A servo motor hangs on its machine by this end shield, which also carries the drive-end bearing. Measured back from the mounting face, and seen from behind with x right and y up, the machine takes a 70 h7 pilot standing 3 mm forward and four M5 bolts on a 90 mm circle, driven from behind. The motor's housing, with a 75 mm bore, begins at 10 and takes M4 screws at (35.5, 22) and its quarter-turn copies, driven from the front, so nothing may stand above the face. A 20 x 47 x 14 bearing starts at 4.5, and its clamp plate needs three M3 threads on a 55 mm circle at 45, 165 and 285° and the ring standing 0.2 proud. A 30 x 4 shaft seal starts at -0.5. Live windings begin at 23.8. The bearing passes on 556 N radially and 150 N of thrust; the joint must keep out a hose, and 50,000 are needed yearly.

Bosses, pockets and notches at this volume point to a die casting in A380, with 0.5 mm of stock where pilot, joint, bearing and seal seats are turned.

The flange is 80.4 mm square and 8 thick. Notches 5 mm deep, open to one edge, sink the 4 mm heads of the M4 screws 1 mm below the face and leave 5 mm of metal under them. The bearing boss is 54 mm across, a 3.5 mm wall round the ring, with three lugs for the clamp's threads. It ends at 18.3, so the ring stands 0.2 proud.

Between the boss and the pilot's rim the casting would be 6 mm thick. Four pockets 2.5 deep bring it to 3.5, and the diagonal ribs left between them run toward the bolts. The spigot is 4 mm long; its O-ring groove leaves 0.78 to the housing's bore, which squeezes a 1 mm cord by 22%.

CAD program (build123d, mm):

```python
"""Front shield."""

import math
from build123d import *

BODY, ARM, RELIEF_R, EDGE_R = 80, 52, 6, 2.5
FLANGE, FLANGE_T, FLANGE_R, NECK = 80.4, 8, 8, 2
Z_HOUSING = FLANGE_T + NECK
STOCK = 0.5
DRAFT = 1.5
CORE_DRAFT = 3
LEAD_IN = 0.3
TIE_AT = (35.5, 22)
TIE_HOLE = 4.5
BOLT_CIRCLE, BOLT_HOLE, PILOT_D, PILOT_H = 90, 6.3, 70, 3
NOTCH_W, NOTCH_DEPTH = 9, 5
POCKET_IN, POCKET_OUT, POCKET_DEPTH, POCKET_RIB, POCKET_R = 20.5, 30.5, 2.5, 4.5, 0.8
RECESS_D, RECESS_DEPTH = 35, 1
NECK_CORE_AT, NECK_CORE_D, CAST_R = (35.3, -21.3), 5.6, 0.6
BORE = 75
SPIGOT_L, SPIGOT_PLAY, SPIGOT_BORE = 4, 0.04, 68  # turned to H7/f7
GLAND_W = 1.3
GLAND_DEPTH = 0.78
GLAND_LAND = 0.9
FRONT_BEARING = (20, 47, 14, 28.6)
Z_FRONT_BEARING = 4.5
FRONT_BOSS_D, Z_FRONT_FLOOR = 54, 3
FRONT_RELIEF_D, FRONT_RELIEF, WEB_BORE = 41, 0.3, 27
RETAINER_NIP = 0.2
RETAINER_CIRCLE = 55
RETAINER_ANGLES = (45, 165, 285)
RETAINER_THREAD_L = 6.5
RETAINER_BOSS_D = 6.5
SEAL_D = 30
SEAL_W = 4
Z_SEAL = -0.5
Z_FRONT_SHOULDER = Z_FRONT_BEARING + FRONT_BEARING[2]
Z_FRONT_BOSS = Z_FRONT_SHOULDER - RETAINER_NIP
ON_FOOT, HANGING = (Align.CENTER, Align.CENTER, Align.MIN), (Align.CENTER, Align.CENTER, Align.MAX)


def tan(angle):
    return math.tan(math.radians(angle))


def polar(radius, angle):
    return radius * math.cos(math.radians(angle)), radius * math.sin(math.radians(angle))


def pinwheel(at):
    """A point and its three copies, a quarter turn apart."""
    x, y = at
    return [(x, y), (-y, x), (-x, -y), (y, -x)]


def half_section(points):
    """The face that a piece is revolved from: (radius, z), or (radius, z, corner radius)."""
    with BuildSketch(Plane.XZ) as section:
        Polygon(*[p[:2] for p in points], align=None)
        for r, z, corner in (p for p in points if len(p) == 3):
            fillet(section.vertices().sort_by_distance((r, z, 0))[0], corner)
    return section.sketch


def cross(across, arm, z):
    """The outline of the body: a square whose corners are relieved for the mounting bolts."""
    with BuildSketch(Plane.XY.offset(z)) as outline:
        Rectangle(across, arm)
        Rectangle(arm, across)
        corners = outline.vertices().group_by(lambda v: round(math.hypot(v.X, v.Y), 3))
        fillet(corners[1], EDGE_R)
        fillet([v for v in outline.vertices() if abs(abs(v.X) - arm / 2) + abs(abs(v.Y) - arm / 2) < 1e-6], RELIEF_R)
    return outline.sketch


def spigot(d, root, way, length):
    """The (radius, z) run of a spigot with its O-ring groove and lead-in, from the root to the tip."""
    r = (d - SPIGOT_PLAY) / 2
    run = [(r, 0), (r, GLAND_LAND), (d / 2 - GLAND_DEPTH, GLAND_LAND), (d / 2 - GLAND_DEPTH, GLAND_LAND + GLAND_W),
           (r, GLAND_LAND + GLAND_W), (r, length - LEAD_IN), (r - LEAD_IN, length)]
    return [(radius, root + way * z) for radius, z in run]


RETAINER_SCREWS = [polar(RETAINER_CIRCLE / 2, angle) for angle in RETAINER_ANGLES]


def spigot_root(casting, z):
    """The circle in which a cast spigot meets the joint face at z."""
    return casting.edges().filter_by_position(Axis.Z, z - 0.01, z + 0.01).sort_by(SortBy.LENGTH)[-1]


def front_shield_casting():
    """As it leaves the die, with stock on the faces that are turned; the die parts at the back of the plate."""
    inner, outer = tan(CORE_DRAFT), tan(DRAFT)
    face, tip = -PILOT_H, Z_HOUSING + SPIGOT_L + STOCK
    boss, seat, ring = Z_FRONT_BOSS + STOCK, FRONT_BEARING[1] / 2 - STOCK, SPIGOT_BORE / 2
    with BuildPart() as casting:
        with BuildSketch(Plane.XY.offset(FLANGE_T)):
            RectangleRounded(FLANGE, FLANGE, FLANGE_R)
        extrude(amount=-(FLANGE_T + STOCK), taper=DRAFT)
        extrude(cross(BODY, ARM, FLANGE_T), amount=NECK + STOCK, taper=DRAFT)
        plate_back = casting.faces().filter_by(Plane.XY).sort_by(Axis.Z)[1]
        fillet(plate_back.inner_wires()[0].edges(), CAST_R)
        revolve(half_section([(0, face), (PILOT_D / 2 + STOCK, face), (PILOT_D / 2 + STOCK + PILOT_H * outer, -STOCK, CAST_R),
                              (PILOT_D / 2 + 2, -STOCK), (BORE / 2 + STOCK + SPIGOT_L * outer, Z_HOUSING), (BORE / 2 + STOCK, tip), (0, tip)]), Axis.Z)
        fillet(spigot_root(casting, Z_HOUSING + STOCK), CAST_R)
        # A hollow round the bearing boss keeps the walls thin
        boss_foot = FRONT_BOSS_D / 2 + (boss - Z_FRONT_FLOOR) * outer
        revolve(half_section([(0, Z_FRONT_FLOOR), (ring - (tip - Z_FRONT_FLOOR) * inner, Z_FRONT_FLOOR, 1.5), (ring, tip), (0, tip)]),
                Axis.Z, mode=Mode.SUBTRACT)
        revolve(half_section([(0, Z_FRONT_FLOOR - 1), (boss_foot + 2, Z_FRONT_FLOOR - 1), (boss_foot + 2, Z_FRONT_FLOOR),
                              (boss_foot, Z_FRONT_FLOOR, 1.5), (FRONT_BOSS_D / 2, boss), (0, boss)]), Axis.Z)
        # Three lugs on the boss take the retainer's screws
        with Locations(*[(x, y, boss) for x, y in RETAINER_SCREWS]):
            height = boss - Z_FRONT_FLOOR + 1
            Cone(RETAINER_BOSS_D / 2 + height * outer, RETAINER_BOSS_D / 2, height, align=HANGING)
        # Cored bores: recess, seal seat, web, bearing seat
        web_front, web_rear = Z_SEAL + SEAL_W - STOCK, Z_FRONT_BEARING + STOCK
        revolve(half_section([(0, face), (RECESS_D / 2, face), (RECESS_D / 2 - RECESS_DEPTH / 2, face + RECESS_DEPTH, CAST_R),
                              (SEAL_D / 2 - STOCK, face + RECESS_DEPTH), (SEAL_D / 2 - STOCK - 0.3, web_front, CAST_R),
                              (WEB_BORE / 2 - STOCK, web_front), (WEB_BORE / 2 - STOCK + 0.1, web_rear),
                              (seat - (boss - web_rear) * outer, web_rear, CAST_R), (seat, boss), (0, boss)]), Axis.Z, mode=Mode.SUBTRACT)
        # Four pockets between diagonal ribs
        with BuildSketch(Plane.XY.offset(face)) as pockets:
            Circle(POCKET_OUT)
            Circle(POCKET_IN, mode=Mode.SUBTRACT)
            for turn in (45, -45):
                Rectangle(PILOT_D, POCKET_RIB, rotation=turn, mode=Mode.SUBTRACT)
            fillet(pockets.vertices(), 2 * POCKET_R)
        extrude(amount=POCKET_DEPTH, taper=2 * CORE_DRAFT, mode=Mode.SUBTRACT)
        in_pocket = lambda e: POCKET_IN - 0.1 < math.hypot((e @ 0.5).X, (e @ 0.5).Y) < POCKET_OUT + 0.1
        for z in (face, face + POCKET_DEPTH):
            fillet(casting.edges().filter_by(in_pocket).filter_by(lambda e: abs((e @ 0).Z - z) + abs((e @ 1).Z - z) < 1e-4), POCKET_R)
        # Notches for the heads of the four front screws
        with BuildSketch(Plane.XY.offset(NOTCH_DEPTH)):
            with PolarLocations(0, 4):
                with Locations((TIE_AT[0] + NOTCH_W / 2, TIE_AT[1])):
                    SlotCenterToCenter(NOTCH_W, NOTCH_W - 0.2)
        notches = extrude(amount=-(NOTCH_DEPTH + STOCK), taper=-CORE_DRAFT, mode=Mode.PRIVATE)
        add(notches.fillet(CAST_R, notches.edges().group_by(Axis.Z)[-1]), mode=Mode.SUBTRACT)
        # The bolt holes are cored, and so are the four corners of the neck that take no screw
        with Locations((0, 0, FLANGE_T)), PolarLocations(BOLT_CIRCLE / 2, 4, 45):
            Cone(BOLT_HOLE / 2 - STOCK - FLANGE_T * outer, BOLT_HOLE / 2 - STOCK, FLANGE_T + STOCK, align=HANGING, mode=Mode.SUBTRACT)
        with Locations(*[(x, y, Z_FRONT_FLOOR) for x, y in pinwheel(NECK_CORE_AT)]):
            depth = Z_HOUSING + STOCK - Z_FRONT_FLOOR
            Cone(NECK_CORE_D / 2 - depth * inner, NECK_CORE_D / 2, depth, align=ON_FOOT, mode=Mode.SUBTRACT)
    return casting.part


FRONT_BORE = [  # the turned inside of the front shield, from the rear
    (FRONT_BEARING[1] / 2 + LEAD_IN, Z_FRONT_BOSS), (FRONT_BEARING[1] / 2, Z_FRONT_BOSS - LEAD_IN),
    (FRONT_BEARING[1] / 2, Z_FRONT_BEARING), (FRONT_RELIEF_D / 2, Z_FRONT_BEARING), (FRONT_RELIEF_D / 2, Z_FRONT_BEARING - FRONT_RELIEF),
    (WEB_BORE / 2, Z_FRONT_BEARING - FRONT_RELIEF), (WEB_BORE / 2, Z_SEAL + SEAL_W), (SEAL_D / 2, Z_SEAL + SEAL_W),
    (SEAL_D / 2, RECESS_DEPTH - PILOT_H + LEAD_IN), (SEAL_D / 2 + LEAD_IN, RECESS_DEPTH - PILOT_H)]

with BuildPart() as shield:
    add(front_shield_casting())
    # Mounting face and pilot
    revolve(half_section([(BODY, 0), (PILOT_D / 2, 0), (PILOT_D / 2, 0.5 - PILOT_H), (PILOT_D / 2 - 0.5, -PILOT_H), (BODY, -PILOT_H)]),
            Axis.Z, mode=Mode.SUBTRACT)
    # Joint face and spigot
    tip = Z_HOUSING + SPIGOT_L
    revolve(half_section([(BODY, Z_HOUSING), *spigot(BORE, Z_HOUSING, 1, SPIGOT_L), (SPIGOT_BORE / 2 - 1, tip),
                          (SPIGOT_BORE / 2 - 1, tip + 1), (BODY, tip + 1)]), Axis.Z, mode=Mode.SUBTRACT)
    # End of the boss, bearing seat and seal seat
    with Locations((0, 0, Z_FRONT_BOSS)):
        Cylinder(SPIGOT_BORE / 2, 2 * STOCK, align=ON_FOOT, mode=Mode.SUBTRACT)
    revolve(half_section([(0, Z_FRONT_BOSS), *FRONT_BORE, (0, RECESS_DEPTH - PILOT_H)]), Axis.Z, mode=Mode.SUBTRACT)
    with Locations(*[(x, y, Z_FRONT_BOSS) for x, y in RETAINER_SCREWS]):
        Hole(3 / 2, RETAINER_THREAD_L)
        Hole(2.5 / 2, RETAINER_THREAD_L + 1.5)
    with PolarLocations(BOLT_CIRCLE / 2, 4, 45):
        Hole(BOLT_HOLE / 2)
    with Locations(*pinwheel(TIE_AT)):
        Hole(TIE_HOLE / 2)

result = shield.part
```
